- Closes the open front end of the left arm of a hollow pelvis frame on a walking exoskeleton. Hands and clothes brush against it.
- The arm's end is cut square. It is 102 mm high and 27 mm thick at its widest line, 46 mm above the lower edge, with a 3.5 mm wall and outside corners of about 9.7 mm radius.
- From that line the arm narrows by 1° a side upward. Downward the outer side draws in by 1° and the wearer's side by 3.5°.
- Inside the arm, screw bosses begin 12 mm behind the end.
- The arm is a painted casting, so its edge varies by a few tenths.
- No load but a knock; it must not come off when the machine is lifted by the arm.
- 20 a year.

The cap only has to close a hole neatly, 20 times a year, so I print it in resin, sand it and paint it.

A spigot enters the arm by 7 mm, short of the bosses at 12. It follows the arm's own tapered section, 0.4 mm inside the wall, which leaves a gap for glue and for the casting's variation. Glue all round this spigot holds the cap, with no screw to show.

The visible part reaches 25 mm ahead. It follows the arm's own outline and stands 0.5 mm proud all round, so the raw edge of the arm hides behind it. A straight block, 28 mm thick, 1 mm proud above and below and with edges rounded by 7 mm, would be simpler to draw. But at the four corners, where the arm is rounder and narrower, its rear edge would stand 2.6 to 3.9 mm proud and catch a sleeve. Here that edge is bevelled by 0.3 mm, which leaves a step of 0.2 mm. Corners of about 10 mm, like the arm's, and a front edge rounded by 7 mm leave nothing in front that catches a sleeve.

From behind it is hollowed to within 7 mm of the front. The spigot's wall is 2 mm, and the walls ahead are thicker, so that the large rounding does not break through.

The part in CadQuery (millimetres):

```python
"""Left end cap. The origin is the middle between the wearer's hips: X forward, Y to the left, Z up.

The arm's end lies at X = 30.1, its outer side at Y = 235 and its lower edge at Z = 159.
"""

import math
import cadquery as cq

PARTING, SHELL_WALL, DRAFT = 205, 3.5, 1
END_X, OUTER_Y = 30.1106, 235
THICK, BOTTOM, TOP = 27, 159, 261  # the arm's section at its end
BOTTOM_SLOPE, TOP_SLOPE = 0.0208, 0.0677  # how its edges run there, for the wall's height
END_CAP = 25
CORSET_TILT = 3.5


def pelvis_section(wall):
    """The arm's outline, a wall further in: X to the left from the outer face, Y up."""
    z0 = BOTTOM + wall * math.hypot(1, BOTTOM_SLOPE)
    z1 = TOP - wall * math.hypot(1, TOP_SLOPE)
    lean = math.tan(math.radians(DRAFT))
    front = math.tan(math.radians(CORSET_TILT))  # the lower back leans with the corset
    up, down, r = z1 - PARTING, PARTING - z0, 0.36 * THICK - wall
    corners = [
        (-wall, PARTING),
        (-(wall + lean * up), z1),
        (-(THICK - wall - lean * up), z1),
        (-(THICK - wall), PARTING),
        (-(THICK - wall - front * down), z0),
        (-(wall + lean * down), z0),
        (-wall, PARTING),
    ]
    return cq.Sketch().polygon(corners).vertices("<Y or >Y").fillet(r).reset()


def across_arm(x):
    return cq.Workplane("YZ", origin=(x, OUTER_Y, 0))


proud = pelvis_section(-0.5)  # the arm's own outline, and 0.5 more all round

cap = (
    across_arm(END_X + 0.3)
    .placeSketch(proud)
    .extrude(END_CAP - 0.3)
    .faces(">X")
    .edges()
    .fillet(7)
)

# the bevel of the rear edge, which would catch a sleeve
bevel = (
    across_arm(END_X)
    .placeSketch(pelvis_section(-0.2), proud.moved(cq.Location(cq.Vector(0, 0, 0.3))))
    .loft()
)

plug = across_arm(END_X).placeSketch(pelvis_section(SHELL_WALL + 0.4)).extrude(-7)
hollow = across_arm(END_X - 8).placeSketch(pelvis_section(SHELL_WALL + 2.4)).extrude(8 + END_CAP - 7)

result = cap.union(bevel).union(plug).cut(hollow)
```
